- Closes the cup in a robot's pelvis that holds a hip drive.
- 600 a year, for dusty but dry rooms.
- Datum: the cup's rim, on its axis; heights above the rim.
- Cup: 106 mm outside, with M3 threads on a 96 circle every 45 degrees, except where its lead window lies.
- Drive: its end is 86 across and stands 5.5 above the rim. The lid must not press on it.
- Leads: two plugs side by side, 30.2 wide together, and the screw that locks them, 39.5 from the axis. They must be reached with the lid on.
- Torso cover: 9 above the rim.
- No working load, only knocks.

Height is tight: the drive stands 5.5 mm up and the torso cover starts at 9. I use a 5 mm rim with a crown to 8 mm, hollowed 6 mm deep from below. That keeps 0.5 mm off the drive, leaves a 2 mm roof and stays 1 mm under the cover. A flat lid would have to be 8 mm thick out to its edge.

With no load to carry, 6061 is enough. The lid is a disc, so it is turned, and only the window and the screw holes are milled.

The window is 34 mm wide and runs from 33 mm off the axis out through the edge. Both plugs and their lock screw can be worked through it. Seven M3 screws use all the threads beside it, their heads sunk level with the rim.

The model, in build123d:

```python
"""Hip lid."""

import math
from dataclasses import dataclass
from build123d import *

CLEAR = {2: 2.4, 2.5: 2.9, 3: 3.4, 4: 4.5, 5: 5.5, 6: 6.6, 8: 9.0}
COUNTERBORE = {2: 4.3, 3: 6.0, 4: 8.0, 5: 10.0, 6: 11.0, 8: 14.0}
LEAD = 0.5  # lead-in chamfers
BALL_BEARINGS = {"686": (6, 13, 5), "6800": (10, 19, 5), "6801": (12, 21, 5), "6901": (12, 24, 6), "6002": (15, 32, 9)}  # ISO 15
BOARD, BOARD_GAP = 1.6, 2.9  # over the potted stator; pins are clipped to 1.5
BULKHEAD = 2.5
PLUG_LOCK = 10.5  # from the mouth to the screw that locks both plugs
CAP = 8


@dataclass(frozen=True)
class Drive:
    """A joint drive. Its output face lies at z = 0, its socket points to +y, and depths run toward -z."""

    name: str
    family: str  # whose flange, cap, board, gears and bearings it takes
    body: float
    front: float  # depth of the housing's front face
    roller: tuple  # crossed roller bearing: bore, outside, width
    roller_at: float
    gears_end: float
    gears: tuple  # output stage and first stage: module, sun, planet, ring, number of planets
    face: float  # width of the output stage
    ring_pin: float
    stator: tuple  # outside, bore, length over the end windings
    slots: int  # 12 to every 14 poles
    bridge: tuple  # the row of six transistors: from the axis, pitch, width
    rotor_bearing: str
    mount: tuple  # thread, circle, angles
    output: tuple  # thread, circle, pin, pilot
    cap_screw: float
    rated: float
    peak: float
    speed: float
    amps: float
    grams: tuple  # stator, magnet ring, ring gear, carrier with planets, sun, crossed roller bearing
    rows: int = 1  # crossed roller bearings side by side

    ratio = property(lambda d: math.prod(1 + ring / sun for _, sun, _, ring, _ in d.gears))
    roller_end = property(lambda d: d.roller_at + d.rows * d.roller[2])
    race = property(lambda d: (d.roller[0] + d.roller[1]) / 4)
    shoulder = property(lambda d: d.race - 1)
    ball = property(lambda d: BALL_BEARINGS[d.rotor_bearing])
    hub_end = property(lambda d: d.gears_end + 2 * d.ball[2] + 1)
    stator_at = property(lambda d: d.gears_end + BULKHEAD + 0.5)
    stator_end = property(lambda d: d.stator_at + d.stator[2])
    web_at = property(lambda d: d.hub_end + 0.5)
    web_end = property(lambda d: d.stator_end - 1.5)
    magnet_bore = property(lambda d: d.stator[1] - 5)
    board_at = property(lambda d: d.stator_end + BOARD_GAP)
    magnet_at = property(lambda d: d.board_at - 2.9)
    board_d = property(lambda d: d.stator[0] + 1.6)
    ear_circle = property(lambda d: d.board_d + 3)
    rear = property(lambda d: d.board_at + BOARD)
    length = property(lambda d: d.rear + CAP)
    cap_room = property(lambda d: d.stator[0] / 2 - 0.5)
    lead_y = property(lambda d: d.bridge[0] + d.bridge[2])
    lock_y = property(lambda d: d.mount[1] / 2 + 0.5)
    socket_y = property(lambda d: d.lock_y - PLUG_LOCK)


EIGHT = tuple(22.5 + 45 * k for k in range(8))
MEDIUM = Drive("Medium", "Medium", body=86, front=9, roller=(50, 66, 8), rows=2, roller_at=4, gears_end=39, gears=((0.8, 15, 30, 75, 3),) * 2, face=10, ring_pin=2.5,
               stator=(70, 51, 17), slots=24, bridge=(20, 5.8, 8), rotor_bearing="6800",
               mount=(4, 78, EIGHT), output=(5, 38, 4, 22), cap_screw=3, rated=30, peak=90, speed=800, amps=34, grams=(190, 33, 90, 201, 12, 84))
YAW_FACE = 56
CUP_D, CUP_TOP, CUP_WINDOW = 106, 122, (34, 14)
LID, LID_CROWN, LID_CROWN_R, LID_CIRCLE = 5, 3, 44.8, 96
CUT = Mode.SUBTRACT


def level(z):
    return Plane.XY.offset(z)


def polar(r, angle):
    return r * math.cos(math.radians(angle)), r * math.sin(math.radians(angle))


def circle_of(d, angles):
    return [polar(d / 2, a) for a in angles]


def corners_of(w, h):
    return [(x * w / 2, y * h / 2) for x, y in ((-1, -1), (1, -1), (1, 1), (-1, 1))]


def spots(plane, points, flip=False):
    """Places on a plane, for holes and screws, which run against its normal (flip: along it)."""
    return [plane.location * Pos(*p) * Rot(180 * flip, 0, 0) for p in points]


def closed(runs):
    """A face from points and three-point arcs, joined by lines."""
    edges = [Edge.make_three_point_arc(*r) for r in runs if len(r) == 3]
    edges += [Edge.make_line(a[-1], b[0]) for a, b in zip(runs, runs[1:] + runs[:1]) if (a[-1] - b[0]).length > 1e-6]
    face = Face(Wire(edges))
    return face if face.normal_at().Z > 0 else -face


def outline(*corners):
    """A polygon; a third number rounds that corner."""
    points, runs = [Vector(c[0], c[1]) for c in corners], []
    for k, (corner, p) in enumerate(zip(corners, points)):
        if len(corner) == 2:
            runs.append([p])
            continue
        a, b = (points[k - 1] - p).normalized(), (points[(k + 1) % len(points)] - p).normalized()
        r, half = corner[2], math.acos(a.dot(b)) / 2
        runs.append([p + a * (r / math.tan(half)), p + (a + b).normalized() * (r / math.sin(half) - r), p + b * (r / math.tan(half))])
    return closed(runs)


def oblong(w, h, r=0, x=0, y=0):
    return outline(*[(x + u, y + v, r) if r else (x + u, y + v) for u, v in corners_of(w, h)])


def disc(r, x=0, y=0):
    return Face(Wire.make_circle(r, Plane((x, y, 0))))


def pad(plane, sketch, amount, mode=Mode.ADD):
    """Extrudes a sketch, or several, from a plane."""
    faces = [plane * s for s in (sketch if isinstance(sketch, list) else [sketch])]
    return extrude(faces, amount=amount, dir=plane.z_dir, mode=mode)


def turned(*profile, at=(Location(),), mode=Mode.ADD):
    """Revolves a profile of (r, z) about the z axis of each place."""
    solid = revolve(Plane.XZ * outline(*profile), Axis.Z, mode=Mode.PRIVATE).solid()
    copies = [solid.moved(place) for place in at]
    if mode != Mode.PRIVATE:
        add(copies, mode=mode)
    return copies[0]


def counterbored(seats, m, grip, above):
    """Holes for cap screws whose heads bear on the places."""
    r, big = CLEAR[m] / 2, COUNTERBORE[m] / 2
    turned((0, above), (big, above), (big, 0), (r, 0), (r, -grip), (0, -grip), at=seats, mode=CUT)


LID_HOLES = circle_of(LID_CIRCLE, [a + 22.5 for a in EIGHT if a != 67.5])  # about the window, which lies at 90
LID_SEATS = spots(level(LID - 3), LID_HOLES)

with BuildPart() as piece:
    turned((0, 0), (CUP_D / 2, 0), (CUP_D / 2, LID - LEAD), (CUP_D / 2 - LEAD, LID), (LID_CROWN_R, LID), (LID_CROWN_R - 0.8, LID + LID_CROWN, 1.5), (0, LID + LID_CROWN))
    pad(Plane.XY, disc(MEDIUM.body / 2 + 0.3), YAW_FACE + MEDIUM.length + 0.5 - CUP_TOP, CUT)
    pad(Plane.XY, oblong(CUP_WINDOW[0], 40, 6, y=CUP_D / 2), LID + LID_CROWN, CUT)
    counterbored(LID_SEATS, 3, LID - 3, 3)

result = piece.part
```
